One pin design is to serve two joints of a prosthetic thumb, so 100 are needed a year. In the swing joint it is pressed through a 5 mm nylon post, crosses a 0.25 mm gap and carries a wall 2.85 mm thick with a 3.2 mm hole; a servo case lies 8.35 mm behind the post's outer face. In the hinge it first passes a loose cheek, 2.3 mm thick with a 3.2 mm hole, then a 0.3 mm gap, and is pressed into a nylon hole 5.3 mm deep that opens into a spring's bore. There its outer end must sink into a recess 5.1 mm wide and 1.5 mm deep, and must keep the cheek from sliding off. Both press holes are reamed to 2.97 mm. A hard pinch loads the swing joint with about 13 N.

Both joints press one part of the shank and let the other run, but in opposite order. One 3 mm shank does both: it is 0.03 mm tight in the reamed holes and loose in the 3.2 mm ones. Only its middle, from 2.8 to 5 mm below the head, is pressed in both joints, so the knurl that holds it sits there, from 3 to 4.8 mm below the head. A smooth shank would have only its 0.03 mm to hold it, and nylon creeps and slackens such a fit. The knurl's 18 straight ridges measure 3.1 mm across: they bite into the reamed holes, 0.13 mm tight, and still pass the cheek's 3.2 mm hole.

The length is 8 mm. In the swing joint this leaves 0.35 mm to the servo and carries the wall over 2.55 mm, not counting the chamfered end. In the hinge, the head stands 0.2 mm off the cheek so that it turns freely, and the shank ends 0.1 mm short of the spring's bore.

The 4.5 mm head is wider than the cheek's hole and, at 0.8 mm high, sinks below the surface. A 0.2 mm chamfer starts the press fit. The 13 N make only 13 / (3 x 2.55) = 1.7 MPa on the nylon wall. Free-cutting stainless is turned from bar and needs no plating.

The model, in FreeCAD:

```python
"""Thumb pivot."""

import math
import FreeCAD as App
import Part
from FreeCAD import Vector

SHAFT = 3
PIVOT_L, PIVOT_HEAD, PIVOT_HEAD_T = 8, 4.5, 0.8
KNURL_D, KNURL_RIDGES, KNURL_Z = 3.1, 18, (-4.8, -3)  # on the length that is pressed in both joints; it passes the cheek's 3.2 hole


def polar(r, angle, z=0):
    return Vector(r * math.cos(math.radians(angle)), r * math.sin(math.radians(angle)), z)


r, head = SHAFT / 2, PIVOT_HEAD / 2
tip = Part.makeCone(r - 0.2, r, 0.2, Vector(0, 0, -PIVOT_L))
shank = Part.makeCylinder(r, PIVOT_L - 0.2, Vector(0, 0, 0.2 - PIVOT_L))
cap = Part.makeCylinder(head, PIVOT_HEAD_T)

ridges = [polar(KNURL_D / 2 - 0.1 * (k % 2), k * 180 / KNURL_RIDGES, KNURL_Z[0]) for k in range(2 * KNURL_RIDGES)]  # their feet lie inside the shank
knurl = Part.Face(Part.makePolygon(ridges + ridges[:1])).extrude(Vector(0, 0, KNURL_Z[1] - KNURL_Z[0]))

pin = shank.multiFuse([tip, cap, knurl]).removeSplitter()

result = pin
Part.show(result)
```
